- A sensor mast forks into two arms. Its front and back are flat steel plates, 2 mm thick, with 62 mm between them. This piece closes the inside of the fork.
- Datum: the mast's centreline and its base, measured along the slope; the mast leans back 21.5°.
- Inner edges of both plates: 102 mm to each side of the centreline, joined at 472 mm by a straight edge with 30 mm corner radii.
- A level head plate ends the arms, at 741 mm on the front plate and 766 mm on the back one.
- Leads run inside the arms, so the inner face must be free of sharp edges.
- Load: 300 N on the head in any direction.
- Rain must stay out. 200 needed yearly.

Three flat strips would need two extra seams right in the corners, where water collects. One strip, laser cut and rolled into a U, needs none there.

It is 62 mm wide, so it fits between the two plates, and 2 mm thick like them, which makes the seams easy to weld evenly. Its open side lies flush with the plates' edges, with the same 30 mm radius. The upper ends are cut on a slant, so that they meet the level head plate while the mast leans.

Strength doesn't set the thickness. With the strip in place each arm is a closed 45 × 66 mm box, and 150 N sideways at the top of a 270 mm arm gives 40,500 / 6,450 = 6 MPa. S235 is enough, and the strip is powder coated with the finished mast.

CAD program (FreeCAD, mm):

```python
"""Mast inner."""

import math
import FreeCAD as App
import Part
from FreeCAD import Vector


def sin(angle):
    return math.sin(math.radians(angle))


def cos(angle):
    return math.cos(math.radians(angle))


PLINTH_Z = 800
MAST_LEAN = 21.5
MAST_DEPTH = 66
MAST_T = 2
FORK_HALF = 147
ARM_WIDTH = 45
CROTCH = 420
CROTCH_DEPTH = 52
INNER_R = 30
HEAD_Z = 1489


def mast_reach(height, depth):
    return (height - PLINTH_Z + depth * sin(MAST_LEAN)) / cos(MAST_LEAN)


def rounded_block(half, bottom, z, depth, radius):
    """A block up to y = 800, its two corners at the bottom rounded."""
    block = Part.makeBox(2 * half, 800 - bottom, depth, Vector(-half, bottom, z))
    corners = [
        e for e in block.Edges
        if abs(e.CenterOfMass.y - bottom) < 1e-4
        and abs(abs(e.CenterOfMass.x) - half) < 1e-4
    ]
    return block.makeFillet(radius, corners)


def make_mast_inner():
    arm, crotch = FORK_HALF - ARM_WIDTH + MAST_T / 2, CROTCH + CROTCH_DEPTH - MAST_T / 2
    outer = rounded_block(arm + MAST_T / 2, crotch - MAST_T / 2, MAST_T, MAST_DEPTH - 2 * MAST_T, INNER_R + MAST_T)
    inner = rounded_block(arm - MAST_T / 2, crotch + MAST_T / 2, 0, MAST_DEPTH, INNER_R)

    # The leaning mast seen from the side, level at the head
    side = Part.makePolygon([
        Vector(-FORK_HALF, 0, 0),
        Vector(-FORK_HALF, mast_reach(HEAD_Z, 0), 0),
        Vector(-FORK_HALF, mast_reach(HEAD_Z, MAST_DEPTH), MAST_DEPTH),
        Vector(-FORK_HALF, 0, MAST_DEPTH),
        Vector(-FORK_HALF, 0, 0),
    ])
    mast = Part.Face(side).extrude(Vector(2 * FORK_HALF, 0, 0))
    return outer.common(mast).cut(inner).removeSplitter()


result = make_mast_inner()
Part.show(result)
```
